- Joins a motor shaft to an elastic star that drives a machine's shaft: 11.1 N m both ways, 5000 rpm, no backlash.
- Datum: the shaft's end face, z = 0, with +z toward the motor.
- Shaft: 16 k6, 40 mm long. Key 5 mm wide, its top 10 mm from the axis, from z = 3 to 28.
- Star: 12 mm thick, 39.5 mm across, lying against z = 0 on the machine's side. It leaves room for three jaws of 34°, from 11 mm radius outward, with flanks hollow by 0.5 mm.
- The opposite hub's face is at z = -14.
- The hub must come off with a hex key. Nothing else stands within 60 mm diameter, and the motor begins at z = 37.
- 3,000 are needed a year.

A key alone would rattle when the torque reverses, so the hub also clamps. One 1.5 mm slit runs along its 25 mm body, and an M6 x 20 screw at z = 18 draws it shut. The slit misses the jaws.

If the clamp slips, the key carries everything: 11.1 N m at 8 mm radius is 1,390 N, over about 16 x 2 mm clear of the set screw's hole, or 43 MPa. That suits 7075-T6, which also gives the clamp screw a strong thread. A set screw bears on the key.

The jaws are 13 mm long, which covers the 12 mm star and stays 1 mm off the opposite hub. The outside is 40 mm, just over the star.

The screw sits 12.5 mm off the axis. This leaves only 1.2 mm between its clearance hole and the bore, the price of an M6 in this diameter. The hub is turned and broached; jaws, slit and screw seat are then milled.

The part in build123d (millimetres):

```python
"""Coupling hub."""

import math
from build123d import *

LEAD_IN = 0.5
CLEAR = {3: 3.4, 4: 4.5, 6: 6.6}
END_D = 16
KEY_W = 5
HUB_D, HUB_L, HUB_BORE, HUB_KEYWAY_TO = 40, 25, END_D + 0.01, 10.3
JAWS, JAW_L, JAW_ROOT_R, JAW_ANGLE, JAW_HOLLOW, JAW_FIRST = 3, 13, 11, 34, 0.5, 23
SLIT = 1.5
CLAMP_OFFSET = 12.5
CLAMP_AT = 18
CLAMP_SEAT = 6.5
CLAMP_BORE = 10.5
CLAMP_THREAD = 6
SLIT_ANGLE = -157
SET_SCREW = 6
BOTTOM = (Align.CENTER, Align.CENTER, Align.MIN)
TOP = (Align.CENTER, Align.CENTER, Align.MAX)


def polar(radius, angle):
    return radius * math.cos(math.radians(angle)), radius * math.sin(math.radians(angle))


def turn(point, angle):
    c, s = polar(1, angle)
    return point[0] * c - point[1] * s, point[0] * s + point[1] * c


def half_section(points):
    with BuildSketch(Plane.XZ) as sketch:
        with BuildLine():
            Polyline([(d / 2, z) for d, z in dict.fromkeys(points)], close=True)
        make_face()
    return sketch.sketch


def jaw_flank(side):
    """Root, waist and tip of a jaw's hollow flank; the jaw lies along +x."""
    tip_r = HUB_D / 2 + 1
    half = side * JAW_ANGLE / 2
    return polar(JAW_ROOT_R, half), turn(((JAW_ROOT_R + tip_r) / 2, -side * JAW_HOLLOW), half), polar(tip_r, half)


def jaw_outline():
    right, left = jaw_flank(-1), jaw_flank(1)
    with BuildSketch() as jaw:
        with BuildLine():
            ThreePointArc(right)
            ThreePointArc(right[2], (HUB_D / 2 + 1, 0), left[2])
            ThreePointArc(left)
            Line(left[0], right[0])
        make_face()
    return jaw.sketch


CLAMP_PLACE = Rot(0, 0, SLIT_ANGLE) * Pos(CLAMP_OFFSET, 0, CLAMP_AT) * Rot(-90, 0, 0)

with BuildPart() as hub:
    with BuildSketch():
        with PolarLocations(0, JAWS, SLIT_ANGLE + JAW_FIRST):
            add(jaw_outline())
    extrude(amount=-JAW_L)
    Cylinder(HUB_D / 2, HUB_L, align=BOTTOM)
    c = 2 * LEAD_IN
    blank = [(HUB_BORE, -JAW_L), (HUB_D - c, -JAW_L), (HUB_D, LEAD_IN - JAW_L), (HUB_D, HUB_L - LEAD_IN), (HUB_D - c, HUB_L), (HUB_BORE + c, HUB_L), (HUB_BORE, HUB_L - LEAD_IN)]
    revolve(half_section(blank), Axis.Z, mode=Mode.INTERSECT)
    Box(HUB_KEYWAY_TO, KEY_W, HUB_L, align=(Align.MIN, Align.CENTER, Align.MIN), mode=Mode.SUBTRACT)
    with Locations(Plane.YZ), Locations((0, CLAMP_AT)):
        Cylinder(SET_SCREW / 2, HUB_D, align=BOTTOM, mode=Mode.SUBTRACT)
    with Locations(Rot(0, 0, SLIT_ANGLE)):
        Box(HUB_D, SLIT, HUB_L, align=(Align.MIN, Align.CENTER, Align.MIN), mode=Mode.SUBTRACT)
    with Locations(CLAMP_PLACE):
        Cylinder(CLAMP_THREAD / 2, HUB_D, align=TOP, mode=Mode.SUBTRACT)
        Cylinder(CLEAR[CLAMP_THREAD] / 2, HUB_D, align=BOTTOM, mode=Mode.SUBTRACT)
        with Locations((0, 0, CLAMP_SEAT)):
            Cylinder(CLAMP_BORE / 2, HUB_D, align=BOTTOM, mode=Mode.SUBTRACT)

result = hub.part
```
